Astronauts plug their foot restraints into a post beside a rail cart's deck. This piece holds the post off the side of the frame. Datum: the frame's upright face and the post's seat; y runs along the face from the post's axis.

- Post: axis 50 mm out. Four M8 screws on a 75 mm square; two 8 mm dowels at 37.5 mm out from the axis and 20 mm along, diagonally opposite.
- Frame: its face starts 65 mm below the seat and ends at 265 mm. M10 screws from behind at y ±30, 92 and 154 mm down; 8 mm dowels at y ±30, 123 mm down.
- Load at the seat: 550 N sideways in any direction, with 570 N m.
- Sun, shade and vacuum.
- Four a year.

The seat stands above the frame and out from it, so the load arrives as a large moment. At the foot's lower edge it has grown to 570 + 550 × 0.17 = 664 N m. Tilting outward about that edge, it pulls the two upper screws with 664/(2 × 0.078) = 4.3 kN each, or about 75 MPa in an M10.

I mill one block from 7075-T6, because a bracket built from plates would put joints just where the moment is highest. It is 100 mm wide and 100 mm deep at the seat, enough for the square of M8 threads. A sloping underside carries the load back to a foot 26 mm thick, which holds 17 mm of M10 thread without breaking through.

A 36 mm hole runs through the thick middle and takes out weight between the seat and the slope. Both sets of dowel holes are blind and reamed. Each set is drilled and reamed through its mate, the frame or the post's foot, while the two are screwed together: two round dowels don't go into holes that were made apart.

Sharp outer edges, or sharp rims on the 36 mm hole, can cut a pressure glove. Both rims and the outlines of the block's two sides therefore have a 2 mm radius. The seat's front and back edges have 3 mm, so that the side's radius runs on round the corners. The upright edges at the back are rounded over their whole height, because their top 65 mm stands above the frame; the foot still bears on a width of 96 mm. Only its lower back edge stays square: it lies against the frame, and the block tilts about it. The screw and dowel holes stay as they are, since a radius there would shorten the dowels' hold.

The part in FreeCAD (millimetres):

```python
"""Pedestal. z = 0 on the post's seat; x = 0 on the frame's face."""

import math
import FreeCAD as App
import Part
from FreeCAD import Vector

DOWEL_D = 8
DOWEL_IN = 11
SOCKET_BOLTS, SOCKET_FOOT_DOWELS = [(x, y) for x in (-37.5, 37.5) for y in (-37.5, 37.5)], [(k * 37.5, k * 20) for k in (-1, 1)]
PEDESTAL_X = 50
PEDESTAL_Z = 990
PEDESTAL_W = 100
PEDESTAL_BOLTS, PEDESTAL_DOWELS = [(y, z) for y in (-30, 30) for z in (836, 898)], [(y, 867) for y in (-30, 30)]
TIGHT = {d: round(d - (0.02 if d < 20 else 0.04), 2) for d in (3, 4, 5, 6, 8, 10, 12, 20)}  # undersize reamers for dowels
LEAD = 0.5  # lead-in chamfer
GLOVE_EDGE, GLOVE_CORNER = 2, 3  # radii on what a pressure suit brushes
PITCH = {4: 0.7, 5: 0.8, 6: 1, 8: 1.25, 10: 1.5, 12: 1.75}
TAP_DRILL = {4: 3.3, 5: 4.2, 6: 5, 8: 6.8, 10: 8.5, 12: 10.2}
POINT = 0.3  # a drill's point, in diameters
X, Y, Z = Vector(1, 0, 0), Vector(0, 1, 0), Vector(0, 0, 1)


def outline(points, y):
    """A closed face at y through corners (x, z) or (x, z, r): r rounds that corner."""
    spots, corners, edges = [Vector(p[0], y, p[1]) for p in points], [], []
    for k, p in enumerate(points):
        r, here = p[2] if len(p) > 2 else 0, spots[k]
        if not r:
            corners.append((here, None, here))
            continue
        back, on = (spots[k - 1] - here).normalize(), (spots[(k + 1) % len(spots)] - here).normalize()
        half = back.getAngle(on) / 2
        reach = r / math.tan(half)
        middle = here + (back + on).normalize() * (r / math.sin(half) - r)
        corners.append((here + back * reach, middle, here + on * reach))
    for (a, middle, b), following in zip(corners, corners[1:] + corners[:1]):
        if middle is not None:
            edges.append(Part.Arc(a, middle, b).toShape())
        if (following[0] - b).Length > 1e-6:
            edges.append(Part.LineSegment(b, following[0]).toShape())
    return Part.Face(Part.Wire(edges))


def sink(part, points, out, steps):
    """Cuts a round hole of steps (diameter, depth) at each point of a face that looks along out."""
    rim = [Vector(0, 0, -steps[0][1]), *[Vector(d / 2, 0, -depth) for d, depth in steps]]
    tool = Part.Face(Part.makePolygon(rim + rim[:1])).revolve(Vector(0, 0, 0), Z, 360)
    turn = App.Rotation(Z, out)
    return part.cut([tool.transformed(App.Placement(Vector(*p), turn).toMatrix()) for p in points])


def pin_holes(part, points, out, d, depth):
    """Blind reamed holes: the drill goes on 2 beyond."""
    core = round(d - 0.2, 1)
    return sink(part, points, out, [(d + 2 * LEAD, 0), (d, LEAD), (d, depth), (core, depth), (core, depth + 2), (0, depth + 2 + POINT * core)])


def dowel_holes(part, points, out):
    return pin_holes(part, points, out, TIGHT[DOWEL_D], DOWEL_IN + 1)


def thread_steps(m, depth):
    core, drilled = TAP_DRILL[m], depth + round(3 * PITCH[m])
    return [(m, depth), (core, depth), (core, drilled), (0, drilled + POINT * core)]


def tapped(part, points, out, m, depth):
    return sink(part, points, out, [(m, 0), *thread_steps(m, depth)])


low, half = 820 - PEDESTAL_Z, PEDESTAL_W / 2
profile = outline([(0, low), (26, low, 4), (26, -104, 14), (2 * PEDESTAL_X, -32, 10), (2 * PEDESTAL_X, 0, GLOVE_CORNER), (0, 0, GLOVE_CORNER)], -half)
pedestal = profile.extrude(Y * PEDESTAL_W)
pedestal = pedestal.cut(Part.makeCylinder(36 / 2, PEDESTAL_W, Vector(PEDESTAL_X - 4, -half, -48), Y))
rims = [e for e in pedestal.Edges if abs(abs(e.CenterOfMass.y) - half) < 1e-4]
pedestal = pedestal.makeFillet(GLOVE_EDGE, rims)  # both sides' outlines and the hole's rims
pedestal = tapped(pedestal, [(PEDESTAL_X + x, y, 0) for x, y in SOCKET_BOLTS], Z, 8, 18)
pedestal = tapped(pedestal, [(0, y, z - PEDESTAL_Z) for y, z in PEDESTAL_BOLTS], -X, 10, 17)
pedestal = dowel_holes(pedestal, [(PEDESTAL_X + x, y, 0) for x, y in SOCKET_FOOT_DOWELS], Z)
pedestal = dowel_holes(pedestal, [(0, y, z - PEDESTAL_Z) for y, z in PEDESTAL_DOWELS], -X)

result = pedestal
Part.show(result)
```
